Behind the propeller of a ducted boat thruster, the 42 mm hub ends abruptly; this part fairs it off, takes swirl out of the jet and keeps a 12 mm finger probe from entering the outlet. Measured from the duct's outlet plane, the bore is 81.2 mm there and 80 mm at 8 mm inside, the turning screw heads on the hub come to within 9.3 mm of that plane, and the duct offers two M3 threads in its aft face, opposite each other at 46 mm radius. There is 60 mm of free room behind the hub, it has to come off on the bank whenever a propeller is changed, it must not hold water, and 400 are needed a year.

I make fairing, vanes and guard one moulding, so two screws open the whole outlet. The cone starts 8 mm inside the duct, 1.3 mm behind the turning screw heads, and runs out as a half ellipse 28 mm beyond the outlet. It is hollow with 2.2 mm walls, to mould without sinks. The shaft lies level, so the water runs out forward through the cone's open end, towards which the hollow's floor falls by 1 degree; a 3.4 mm hole in the tip empties it when the boat is stood on its stern.

Four flat vanes, 3 mm thick, straighten the jet. Their ends stand 0.2 to 0.4 mm off the bore and so centre the cone. Two of them run on into 2.5 mm ears for the screws.

Between cone and duct the gap would be almost 20 mm. A ring at 30.5 mm radius splits it into 8.3 and 8.9 mm, too narrow for the probe.

All draft runs both ways from the outlet plane, so the tool parts flat and needs no slides. PBT with 30% glass keeps its size in water.

The model, in CadQuery:

```python
"""Tail cone. Its four vanes centre it in the duct's outlet. All draft runs both ways from the plane of that outlet.

z points forward along the shaft from the duct's fore lip, so the outlet plane is at z = -56.
"""

import math
import cadquery as cq

SIDES = (-1, 1)  # the two screws, opposite each other
DUCT_BORE = 80
DUCT_L = 56
DRAFT = 1
POD_WALL = 2.2
DUCT_BOSS_D = 8
POD_D = 42
TAIL_FRONT = -48
TAIL_TIP = -84
EAR_R = 46
EAR_T = 2.5
VANE_ANGLE = 45
VANE_T = 3
FINGER_RING_R = 30.5


def tan(degrees):
    return math.tan(math.radians(degrees))


def cos(degrees):
    return math.cos(math.radians(degrees))


def sin(degrees):
    return math.sin(math.radians(degrees))


def polar(radius, angle):
    return radius * cos(angle), radius * sin(angle)


TAIL_SCREWS = [polar(side * EAR_R, VANE_ANGLE) for side in SIDES]


def tail_body(inset):
    """The tail cone as a solid; with an inset, its hollow."""
    radius, lean = POD_D / 2 - inset, (TAIL_FRONT + DUCT_L) * tan(DRAFT if inset else -DRAFT)
    return (
        cq.Workplane("XZ")
        .moveTo(0, TAIL_TIP + inset)
        .ellipseArc(radius, -DUCT_L - TAIL_TIP - inset, -90, 0)
        .lineTo(radius + lean, TAIL_FRONT)
        .lineTo(0, TAIL_FRONT)
        .close()
        .revolve(360, (0, 0), (0, 1))
    )


outside, room, root = tail_body(0), tail_body(POD_WALL), POD_D / 2 - POD_WALL / 2
vane_end = DUCT_BORE / 2 + 0.25

tail = outside
for reach in (TAIL_FRONT + DUCT_L, -EAR_T):
    vanes = (
        cq.Workplane("XY", origin=(0, 0, -DUCT_L))
        .polarArray((root + vane_end) / 2, VANE_ANGLE, 360, 4)
        .rect(vane_end - root, VANE_T)
        .extrude(reach, taper=3)
    )
    tail = tail.union(vanes)

# a ring between the vanes keeps fingers out of the outlet
ring = (
    cq.Workplane("XZ", origin=(0, 0, -DUCT_L))
    .polyline([
        (FINGER_RING_R - 1.2, 0),
        (FINGER_RING_R + 1.2, 0),
        (FINGER_RING_R + 1.2 - 6 / tan(86), 6),
        (FINGER_RING_R - 1.2 + 6 / tan(86), 6),
    ])
    .close()
    .revolve(360, (0, 0), (0, 1))
)

ears = (
    cq.Workplane("XY", origin=(0, 0, -DUCT_L))
    .polarArray(EAR_R - DUCT_BOSS_D / 2, VANE_ANGLE, 360, 2)
    .slot2D(2 * DUCT_BOSS_D, DUCT_BOSS_D)
    .extrude(-EAR_T, taper=DRAFT)
)

# the tip is open, to drain when it points down
holes = cq.Workplane("XY").pushPoints([*TAIL_SCREWS, (0, 0)]).circle(3.4 / 2).extrude(2 * TAIL_TIP)

result = tail.union(ring).union(ears).cut(room).cut(holes)
```
